- One of two runners under a model submarine, which also store its trim weights. Two a year.
- Hangs on two brass struts, 23 mm apart along the tube. Each ends in a shoulder 6.5 mm across and a spigot 2.9 mm in diameter and 0.7 mm long. They will be soldered.
- Datum is the front strut. The boat's centre of mass lies 42 mm ahead of it, and the boat must stand safely on the runners alone.
- Inside go lead discs, 15.5 mm in diameter, which must slide past the struts. A screwed rubber plug fills the last 16 mm at the rear and must lie behind the rear strut. A rounded PVC nose, glued 6 mm deep into the bore, closes the front end.
- Load: 20 N upward at the front end.
- Lies in pool water and scrapes over tiles.

Stock copper tube does this with a saw and a drill, and it takes solder well. At 17.46 mm outside with a 0.8 mm wall, the bore is 15.86 mm, so the 15.5 mm discs slide with 0.36 mm of play. The wall is also thicker than the spigots are long, so nothing stands into the bore to catch them.

The tube is 116.5 mm long. It reaches 73.5 mm ahead of the front strut, which leaves 31.5 mm beyond the centre of mass, and 20 mm behind the rear one, where the plug finds its 16 mm. The two 3 mm holes pass through one wall only, so the underside stays whole.

At the front strut, 20 N × 73.5 mm on a section modulus of 167 mm³ gives about 9 MPa, before the notch of the hole.

The model, in build123d:

```python
"""Skid tube. z runs aft from its front end, so the front strut is at z = 73.5; the strut holes face +x.

SKID_X (the tube's ends) and STRUT_X count aft from a point on the boat 22.5 ahead of the front strut.
"""

from build123d import *

SPIGOT_HOLE = 3
SKID_D = 17.462
SKID_WALL = 0.8
SKID_X = (-51, 65.5)
SKID_BORE = SKID_D - 2 * SKID_WALL
STRUT_X = (22.5, 45.5)


def round_axis(z, angle, r):
    """On a piece that is turned about z: a place whose z points out of it."""
    return Rot(0, 0, angle) * Pos(r, 0, z) * Rot(0, 90, 0)


with BuildPart() as tube:
    with BuildSketch():
        Circle(SKID_D / 2)
        Circle(SKID_BORE / 2, mode=Mode.SUBTRACT)
    extrude(amount=SKID_X[1] - SKID_X[0])
    with Locations(*[round_axis(x - SKID_X[0], 0, SKID_D / 2) for x in STRUT_X]):
        Cylinder(SPIGOT_HOLE / 2, 4, mode=Mode.SUBTRACT)

result = tube.part
```
